- Joins an air valve's body to its pilot valve; houses the drive piston and a hand override.
- Datum: spool axis at the body's end face, x outward.
- Body: face from y −14 to 18, 17.7 mm wide; supply hole 2.3 mm at y −10; M3 threads at (y, z) (−10.5, 6.1), (12, −6.1). Its 1 mm gasket, in a groove of its own, bears on the plate along circles of 15 mm round the spool axis and 5 mm round the supply hole.
- Piston: 12.5 mm seal; back face moves from x 4.6 to 8.6 and needs air when seated. Its front breathes.
- Pilot, on the outer face: supply at y −10, output at y −1.8; M2 screws at (−15, −4.4), (−2, 4.4), (4.6, ±5.4). Its gasket bears on the face from y −11.8 to 0, 3.6 mm wide.
- Button along y: 3.8 mm stem, 4.6 mm head, O-rings at y −13.4 and −5, pressed 2.2 mm inward; spring 3.3 mm wide, seated at y 5.6; retaining pin 1 × 8 mm along x at y −15.4, z −1.8.
- Pressed, it joins supply to piston and cuts off the pilot.
- 7 bar; 86 N on the piston, 25 N on the button; 200,000 a year.

Thickness follows from what lies in line: 8.6 mm of piston bore, a 0.6 mm air slot in its floor, 1.5 mm of wall, the 4 mm stem bore and 2.3 mm behind it. That makes 17 mm.

The button's inner seal travels from y −5 to −2.8, so the ports to the piston sit midway, at −3.9. There are three of 0.4 mm, because a seal crossing one larger hole could be nipped. The pilot's output enters at −1.8, beyond the seal's pressed position, and is cut off there. Supply crosses the stem at −10, between the two seals, and goes on to the pilot through a 1 mm drilling.

Glass-filled PBT is moulded, with one slide for the stem bore and another for the coring beside it. The stem bore is then reamed to 4 mm, as O-rings slide in it. Fine passages are drilled. Deep pockets on both faces even out the walls.

The pin's hole opens on the outer face, so the pilot shuts the pin in.

The piston's front breathes through a notch 0.6 mm deep, which runs under the body's gasket at y 7.5 and breaks the 15 mm circle there. That circle holds no pressure; the one round the supply hole does, and bears on an unbroken face.

CAD program (CadQuery, mm):

```python
"""Adapter plate."""

import cadquery as cq
from math import radians, tan

TAP_DRILL = {1.6: 1.25, 2: 1.6, 3: 2.5, 4: 3.3}
DRAFT = 0.5
PLATE_T = 17.7
FRONT = -14
BACK = 18
STROKE = 4
PASSAGE_Y = -10
PASSAGE_D = 2.3
PLATE_SCREWS = [(-10.5, 6.1), (12, -6.1)]  # y, z of the screws into the body
PISTON_L = 4.6
DRIVE_BORE = 12.5
ADAPTER_L = 17
ADAPTER_FRONT = -19
SCREW_WELL = 2.8
BREATHER, AIR_SLOT = (0.6, 1.4), 0.6  # depth and width of the notch that vents a piston's front; depth of the slot behind the drive piston
STEM_X, STEM_BORE, HEAD_BORE, STEM_STEP, STEM_FLOOR, BUTTON_STROKE = 12.7, 4, 4.8, -14.4, 5.6, 2.2
STEM_SEALS = (-13.4, -5)
PIN_AT, PIN_D, PIN_L = (-15.4, -1.8), 1, 8
DRIVE_PORT_Y, DRIVE_PORTS, DRIVE_PORT_D = STEM_SEALS[1] + BUTTON_STROKE / 2, (-0.9, 0, 0.9), 0.4  # too fine for the passing seal to enter
PILOT_OUT_Y, REAMED_TO = -1.8, -1
COIL_Y = -8.5
PILOT_SCREWS = [(COIL_Y - 6.5, -4.4), (COIL_Y + 6.5, 4.4)]
HOUSING_SCREWS = [(4.6, 5.4), (4.6, -5.4)]
X, Y, Z = cq.Vector(1, 0, 0), cq.Vector(0, 1, 0), cq.Vector(0, 0, 1)


def turned(profile, start=(0, 0, 0), way=X):
    """An outline of (distance along way, radius) revolved about way, which lies in the xy plane."""
    plane = cq.Plane(origin=start, xDir=way, normal=Z)
    return cq.Workplane(plane).polyline(profile).close().revolve(360, (0, 0, 0), (1, 0, 0))


def pin(start, way, d, length, angle=DRAFT):
    """A rod that narrows along its way."""
    return cq.Solid.makeCone(d / 2, d / 2 - length * tan(radians(angle)), length, cq.Vector(*start), way)


def pocket(start, way, width, height, depth, radius=0.6, angle=DRAFT):
    """A drafted prism with round corners; width lies along x, or along y if x is its way."""
    outline = cq.Sketch().rect(width, height).vertices().fillet(radius)
    plane = cq.Plane(origin=start, xDir=Y if way.x else X, normal=way)
    return cq.Workplane(plane).placeSketch(outline).extrude(depth, taper=angle)


def coring(start, way, width, height, depth, radius=0.8, angle=DRAFT):
    """A pocket with a rounded floor."""
    body = pocket(start, way, width, height, depth, radius, angle)
    return body.faces(cq.selectors.DirectionMinMaxSelector(way)).edges().fillet(0.5)


def hole(at, way, d, depth):
    return {"at": at, "along": way, "d": d, "depth": depth}


def tapped(at, way, size, length, depth):
    return hole(at, way, TAP_DRILL[size], depth) | {"tap": size, "tap_depth": length}


def drilled(holes):
    """What drills and taps take away."""
    cuts = []
    for h in holes:
        r, depth = h.get("ream", h["d"]) / 2, h["depth"]
        mouth = [(0, h["tap"] / 2), (h["tap_depth"], h["tap"] / 2), (h["tap_depth"], r)] if "tap" in h else [(0, r)]
        cuts.append(turned([(0, 0), *mouth, (depth, r), (depth + 0.6 * r, 0)], h["at"], h["along"]))
    return cuts


def plate(length, front, bore, depth):
    """The outline, the piston's bore, two sunk screw holes, a deep pocket and the breather."""
    part = pocket((0, (front + BACK) / 2, 0), X, BACK - front, PLATE_T, length)
    part = part.faces(">X").edges().chamfer(0.25)
    part = part.cut(turned([(0, 0), (0, bore / 2 + 0.48), (1.3, bore / 2 + 0.07), (depth, bore / 2), (depth, 0)]))
    for y, z in PLATE_SCREWS:
        part = part.cut(pin((length, y, z), -X, 3.5, length))
        part = part.cut(pin((length, y, z), -X, 6.1, SCREW_WELL, 1))
        part = part.cut(pocket((length, y, 1.35 * z), -X, 4.6, 3.5, SCREW_WELL, angle=1))
    part = part.cut(coring((0, 12.6, 2.2), X, 7.8, 10, length - 2))  # coring
    breather = cq.Workplane("XY", origin=(0, BACK / 2, 0)).box(2 * BREATHER[0], BACK, BREATHER[1])
    return part.cut(breather)


def stem_bore():
    wall = [(ADAPTER_FRONT - 1, HEAD_BORE / 2), (STEM_STEP - 0.8, HEAD_BORE / 2), (STEM_STEP, STEM_BORE / 2 - 0.1), (STEM_FLOOR, STEM_BORE / 2 - 0.28)]
    return turned([(ADAPTER_FRONT - 1, 0), *wall, (STEM_FLOOR, 0)], (STEM_X, 0, 0), Y)


def adapter_moulding():
    part = plate(ADAPTER_L, ADAPTER_FRONT, DRIVE_BORE, PISTON_L + STROKE)
    slope = (  # the slope above the body's face
        cq.Workplane("XY")
        .polyline([(0, FRONT), (0, ADAPTER_FRONT), (1.3, ADAPTER_FRONT)])
        .close()
        .extrude(PLATE_T, both=True)
    )
    part = part.cut(slope)
    part = part.cut(pocket((PISTON_L + STROKE, -1, 0), X, 9.6, 3.4, AIR_SLOT))  # lets air behind the seated piston
    part = part.cut(stem_bore())
    part = part.cut(pin((0, PASSAGE_Y, 0), X, PASSAGE_D, 9))
    for y, z in PILOT_SCREWS + HOUSING_SCREWS:
        part = part.cut(pin((ADAPTER_L, y, z), -X, 1.5, 5.5))
    for x, way, y, z, width, height, depth in [(0, X, -10.5, -5.6, 6.2, 3.8, 9), (ADAPTER_L, -X, -5.3, -5.2, 14.6, 3.2, 6.5),
                                               (ADAPTER_L, -X, -16.3, 5.6, 2.8, 3.8, 6.5), (5.9, -Z, -15.6, PLATE_T / 2, 6, 4, 11.4)]:  # coring
        part = part.cut(coring((x, y, z), way, width, height, depth))
    return part


ADAPTER_HOLES = [hole((ADAPTER_L, PASSAGE_Y, 0), -X, 1, 8.5),  # supply, past the override to the pilot
                 hole((ADAPTER_L, PILOT_OUT_Y, 0), -X, 0.8, 3),  # pilot output
                 *[hole((PISTON_L + STROKE + AIR_SLOT, DRIVE_PORT_Y, z), X, DRIVE_PORT_D, 2.4) for z in DRIVE_PORTS],  # override to the drive piston
                 hole((ADAPTER_L, *PIN_AT), -X, PIN_D + 0.05, PIN_L),  # the button's pin, which the pilot body shuts in
                 *[tapped((ADAPTER_L, y, z), -X, 2, 4.8, 5.8) for y, z in PILOT_SCREWS],
                 *[tapped((ADAPTER_L, y, z), -X, 2, 6.6, 7.3) for y, z in HOUSING_SCREWS],
                 hole((STEM_X, ADAPTER_FRONT, 0), Y, STEM_BORE - 0.15, REAMED_TO - ADAPTER_FRONT) | {"ream": STEM_BORE}]

part = adapter_moulding()
for cutter in drilled(ADAPTER_HOLES):
    part = part.cut(cutter)

result = part
```
